- Closes the gap between a furnace's process tube and its end, and centres the tube. The same piece serves the lower end and, turned over, the upper one.
- Datum: tube axis and the outer face of the end plate.
- Seat in the furnace end: 141 mm diameter for the first 15 mm, then 110.5 mm to a depth of 61.2 mm, where the heaters begin.
- A steel ring, 116 mm inside and 180 mm outside, is screwed to the outer face of each end plate and holds the piece in its seat.
- Tube: alumina, 80 mm outside, 72 mm inside, 678 mm long, 2.5 kg. The lower adapter carries it. It grows by 0.75 mm across and 6 mm lengthwise, and its fired length varies by up to 7 mm.
- The two end plates' outer faces are 732 mm apart.
- A quartz ampoule of up to 60 mm enters from below and may stand several millimetres off the axis.
- Up to 1,200 °C inside; room air outside.
- Needed: 24 a year.

This piece sits between 1,200 °C and a steel plate and carries only 25 N, so insulation matters more than strength. Ceramic fibre board does both and can be routed without tooling.

A flange of 140 × 15 mm fills the wide part of the seat, and a body of 110 mm diameter fills the rest, 61.2 mm in all. The steel ring bears on the flange's outer face, and so carries the lower adapter with its tube.

An 82 mm bore receives the tube. 81 mm would leave room for its growth only if it is 80 mm wide when cold. But 7 mm of scatter in 678 mm is 1%, and the same 1% across makes a tube about 80.8 mm wide, and nearly 81.6 mm when hot: 0.6 mm too much for 81 mm, but 0.4 mm less than the bore. Cold, an 80 mm tube can stand 1 mm off the axis; a 60 mm ampoule has 6 mm all round in it, and can spare that. The bore stops 20 mm from the outer face, and the lip that remains, open to 72 mm, carries the tube. Spread over the tube's end face, 25 N is under 0.03 MPa.

With the lower lip 20 mm in and the upper one likewise, a 678 mm tube has 14 mm free above it. That covers its growth and its length scatter together.

The mouth widens at 30° to 88 mm, over 14 mm. An ampoule up to 8 mm outside the tube's inner wall is led in instead of being caught on an edge. That holds only while the tube stands centred on the lower lip: 1 mm off the axis, its end juts 1 mm into the way, and a square-ended ampoule can catch on it. So when the tube is fitted, shift its lower end by hand, from below and cold, until its inner edge is even with the lip all round.

CAD program (OpenSCAD, mm):

```openscad
// Tube adapter.

$fn = 180;

ZONES = 24;
ZONE = 25.4;
HEATED = ZONES * ZONE;
SHELL_H = 722;
PLATE_T = 5;
DISC_T = (SHELL_H - HEATED) / 2;
ADAPTER_D = 110;
ADAPTER_BORE = 82;  // a tube 1% over its 80 is nearly 81.6 wide when hot
ADAPTER_FLANGE = 140;
ADAPTER_FLANGE_T = 15;
FUNNEL_L = 14;  // the adapter's mouth leads the ampoule into the tube
FUNNEL_ANGLE = 30;
LINER_BORE = 72;
LINER_SEAT = 20;
eps = 0.01;

module disc(d, z0, z1) {
    translate([0, 0, z0])
        cylinder(d = d, h = z1 - z0);
}

module funnel() {
    translate([0, 0, -eps])
        cylinder(
            r1 = LINER_BORE / 2 + (FUNNEL_L + eps) * tan(FUNNEL_ANGLE),
            r2 = LINER_BORE / 2,
            h = FUNNEL_L + eps
        );
}

module adapter() {
    difference() {
        union() {
            disc(ADAPTER_FLANGE, 0, ADAPTER_FLANGE_T);
            disc(ADAPTER_D, 0, PLATE_T + DISC_T);
        }
        disc(LINER_BORE, -eps, PLATE_T + DISC_T + eps);
        disc(ADAPTER_BORE, LINER_SEAT, PLATE_T + DISC_T + eps);
        funnel();
    }
}

adapter();
```
